- Moving rod and piston of an electric cylinder, pushed by a ball nut; free to spin.
- Datum: the piston's lower face, z = 0.
- Barrel bore 50 mm. Its end buffers are 219 mm apart; stroke 200 mm.
- On the piston: two split guide bands, 50 x 46.9 x 4, and a split magnet ring, 49 x 45 x 4.
- Ball nut 28 x 45 from z = 7 to 52, with a keyway, clamped by a ring M35 x 1, 7 thick.
- A screw tip with a 23.6 mm guide runs inside, from z = 65 to 271.
- Front bush bore 35 mm, with a wiper.
- Joint eye: shank 25.03 x 14, its collar at z = 301, held by a 6 mm cross pin.
- Peak 3.8 kN and 7.2 N m, both reversing; 15 kN in a hard stop.
- Air must pass the piston.
- 360 a year.

Reversing torque could loosen a screwed-on piston, so rod and piston are turned from one C45 bar. The rod is ground to 34.92 mm and hard chromed for the bush and wiper.

Buffers 219 mm apart and a 200 mm stroke leave 19 mm for the piston. It is 49 mm across, with three 4.15 mm grooves: a band at each end and the magnet between.

The nut sits inside the piston and the rod's foot, which costs no length. The wall is thinnest in the relief above the piston, 34.52 over 28 mm. That leaves 320 mm², or 12 MPa at peak and 47 MPa in a hard stop. An M4 set screw in the nut's keyway takes the torque.

Past the nut, the bore is honed to 24 mm as the track for the screw's guide. The top 15 mm opens to 25 mm for the eye's press fit. The pin hole is drilled through both once they are joined.

Four 2.5 mm holes let air through the piston.

The part in CadQuery (millimetres):

```python
"""Rod."""

import cadquery as cq

LEG_L = 600
STROKE = 200  # from buffer to buffer; a parked leg stands on its low buffer
LEAD_IN = 0.5
RELIEF_W = 2
GROOVE_OVER = 0.4
UNDERCUT = 0.2
SET_D = 4
PLATE_TO = 233
NUT_D = 28
NUT_L = 45
RING_D = 35
RING_L = 7
RING_PROUD = 0.5
RING_THREAD = RING_L + RING_PROUD - RELIEF_W
BLOCK_L = 18
WELL_FLOOR = 3
VENT_D = 2.5
BARREL_FROM, BARREL_L = PLATE_TO + BLOCK_L, 255
BARREL_TO = BARREL_FROM + BARREL_L
BARREL_BORE = 50
CAP_SPIGOT = 3
BUFFER_L = 24
LOW_BUFFER_AT, HIGH_BUFFER_AT = PLATE_TO + WELL_FLOOR, BARREL_TO - CAP_SPIGOT - BUFFER_L
PISTON_AT = LOW_BUFFER_AT + BUFFER_L
PISTON_D, PISTON_L, PISTON_VENT_R = 49, HIGH_BUFFER_AT - STROKE - PISTON_AT, 20
BAND_BORE = 46.9
MAGNET_BORE = 45
PISTON_GROOVE_W, PISTON_PITCH = 4.15, 6
BANDS_AT, MAGNET_AT = [PISTON_L / 2 + s * PISTON_PITCH for s in (-1, 1)], PISTON_L / 2
ROD_D, ROD_GROUND, ROD_BORE = 35, 34.92, 24  # the bore is the tip guide's track: it is honed, true to the nut's seat
ROD_LEAD, ROD_LEAD_L = 0.7, 2  # leads the rod through the wiper
EYE_REACH = 39
EYE_SEAT_D = 25
EYE_SEAT_L = 15
ROD_PIN_D = 6
ROD_PIN_AT = 8
ROD_L = LEG_L - EYE_REACH - PISTON_AT


def turned(*profile):
    """A round body about z, from its half section: (diameter, z) corners."""
    return (
        cq.Workplane("XZ")
        .polyline([(d / 2, z) for d, z in profile])
        .close()
        .revolve(360, (0, 0, 0), (0, 1, 0))
    )


def ring_seat(d, length):
    """Half section of a bore, from its mouth at z = 0: thread and relief for a locking ring, then the seat of what that clamps."""
    relief, start = RING_D + GROOVE_OVER, RING_L + RING_PROUD
    return [(0, 0), (RING_D, 0), (RING_D, RING_THREAD), (relief, RING_THREAD), (relief, start), (d + 2 * LEAD_IN, start), (d, start + LEAD_IN), (d, RING_L + length)]


PISTON_GROOVES = [(d, z - PISTON_GROOVE_W / 2) for d, z in ((BAND_BORE, BANDS_AT[0]), (MAGNET_BORE, MAGNET_AT), (BAND_BORE, BANDS_AT[1]))]
NUT_TO, NUT_KEY_AT = RING_L + NUT_L, RING_L + NUT_L / 2

neck, seat = ROD_GROUND - 2 * UNDERCUT, ROD_L - EYE_SEAT_L
rod = turned((0, 0), (PISTON_D - 2 * LEAD_IN, 0), (PISTON_D, LEAD_IN), (PISTON_D, PISTON_L), (neck, PISTON_L),
             (neck, PISTON_L + RELIEF_W), (ROD_GROUND, PISTON_L + RELIEF_W), (ROD_GROUND, ROD_L - ROD_LEAD_L), (ROD_GROUND - 2 * ROD_LEAD, ROD_L), (0, ROD_L))
for floor, z in PISTON_GROOVES:
    rod = rod.cut(
        cq.Workplane("XY", origin=(0, 0, z))
        .circle(BARREL_BORE / 2)
        .circle(floor / 2)
        .extrude(PISTON_GROOVE_W)
    )
rod = rod.cut(turned(*ring_seat(NUT_D, NUT_L), (ROD_BORE, NUT_TO), (ROD_BORE, seat), (EYE_SEAT_D, seat),
                     (EYE_SEAT_D, ROD_L - LEAD_IN), (EYE_SEAT_D + 2 * LEAD_IN, ROD_L), (0, ROD_L)))

# air passes as the rod moves
rod = rod.cut(
    cq.Workplane("XY")
    .polarArray(PISTON_VENT_R, 45, 360, 4)
    .circle(VENT_D / 2)
    .extrude(PISTON_L)
)

# a set screw keys the nut; it never reaches the rod's bush
rod = rod.cut(cq.Workplane("YZ", origin=(0, 0, NUT_KEY_AT)).circle(SET_D / 2).extrude(ROD_D / 2))

rod = rod.cut(
    cq.Workplane("YZ", origin=(0, 0, ROD_L - ROD_PIN_AT))
    .circle(ROD_PIN_D / 2)
    .extrude(ROD_D, both=True)
)

result = rod
```
